Two small links turn a crank's swing into the sliding of a gripper's jaws. Sizes in mm.

- The link joins a hole in the crank disc to one in a jaw, 17.27 apart between centres. Both holes are 3.2 across, with a 0.4 chamfer on the link's side.
- The disc lies above the link and the jaw's plate below, with 2.8 between them.
- At its hole the disc is 1.5 thick, under a counterbore 4.3 across and 1 deep. The jaw is 1.4 thick there, over a groove 4.3 wide.
- Both ends must turn freely and must not come out when the servo stalls.
- The crank's hub, 8.8 across and rounded into the disc with a radius of 0.6, stands between the two links. In the tightest position the line between the holes passes 4.1 from its centre.
- Up to 45 N, push or pull.
- Greased; two per gripper, 2,000 a year.

A straight link 5 mm wide would run into the hub: its edge would pass 1.6 mm from the centre, and the hub's radius is 4.4 mm. So the link bows outward by 3.6 mm, which leaves about 0.8 mm of clearance beside the hub in the tightest position. At the hub's rounded root 0.2 mm is left when the link lies against the disc, still more than the pins' 0.1 mm of side play.

The bow costs some bending. At 45 N the crown sees 45 x 3.6 / 10.4 mm³ = 16 MPa, plus 4 MPa direct, which is low for acetal. The link is 2.5 mm thick in the 2.8 mm gap.

Separate pins this small would be fiddly to fit, so both are moulded on, 3 mm across, one up and one down, with rounded roots. Acetal runs well in plastic holes and can be headed with a hot tip. After assembly each pin gets a head 4 mm across and 0.7 mm thick. The heads hold the link in both parts, with 0.2 mm of play in the disc and 0.3 mm in the jaw so that it turns.

Heads moulded on would be 0.8 mm too wide for the 3.2 mm holes. So both pins are moulded plain, 3 mm across and 2.95 mm long from the link's face: 1.7 mm up to the head and 1.25 mm that melts into it.

CAD program (CadQuery, mm):

```python
"""Link. Bowed round the disc's hub. The pin at the origin turns in the disc, the other in a jaw; both are staked hot.

Drawn as moulded, with plain pins, 2.95 long from the link's face; their heads are formed after assembly.
"""

import math

import cadquery as cq

CRANK_SHUT = 120  # the lower jaw's crank pin, from the tool's rear
JAW_PIN_X = 6
JAW_PIN_Y = 9
DRIVE_T = 2.5
CRANK_R = 9.5
LINK_T = 2.5
LINK_W = 5
LINK_BOW = 3.6
LINK_PLAY = 0.2
PIN_D = 3
PIN_L = 2.2
PIN_ROOT = 0.3
STAKE_H = 0.7
STAKE_MELT = 1.25  # the end of each pin that melts into its head, 4 across and STAKE_H thick
STAKE_PLAY = 0.1
STAKE_SINK = 1
STAKE_Z = LINK_T + DRIVE_T - STAKE_SINK + 2 * STAKE_PLAY  # under the head, from the link's underside
CRANK_PIN = cq.Vector(
    CRANK_R * math.cos(math.radians(CRANK_SHUT)), CRANK_R * math.sin(math.radians(CRANK_SHUT)), 0
)
LINK_RUN = cq.Vector(-JAW_PIN_X, -JAW_PIN_Y, 0) - CRANK_PIN
LINK_L = LINK_RUN.Length

# The bow's radius, and the step from a pin's centre to the link's outer edge
bow_r = (LINK_L**2 / 4 + LINK_BOW**2) / (2 * LINK_BOW)
dx = LINK_W / 2 * (LINK_L / 2) / bow_r
dy = LINK_W / 2 * (bow_r - LINK_BOW) / bow_r

link = (
    cq.Workplane("XY")
    .moveTo(-dx, -dy)
    .threePointArc((LINK_L / 2, -LINK_BOW - LINK_W / 2), (LINK_L + dx, -dy))
    .threePointArc((LINK_L + dy, dx), (LINK_L - dx, dy))
    .threePointArc((LINK_L / 2, -LINK_BOW + LINK_W / 2), (dx, dy))
    .threePointArc((-dy, dx), (-dx, -dy))
    .close()
    .extrude(LINK_T)
)
disc_pin = cq.Workplane("XY", origin=(0, 0, LINK_T)).circle(PIN_D / 2).extrude(STAKE_Z + STAKE_MELT - LINK_T)
jaw_pin = (
    cq.Workplane("XY", origin=(LINK_L, 0, 0))
    .circle(PIN_D / 2)
    .extrude(-(PIN_L + LINK_PLAY - STAKE_H + STAKE_MELT))
)
link = link.union(disc_pin).union(jaw_pin)

# The roots of both pins are rounded
link = (
    link.edges("%CIRCLE")
    .edges(
        cq.selectors.NearestToPointSelector((0, 0, LINK_T))
        + cq.selectors.NearestToPointSelector((LINK_L, 0, 0))
    )
    .fillet(PIN_ROOT)
)

result = link
```
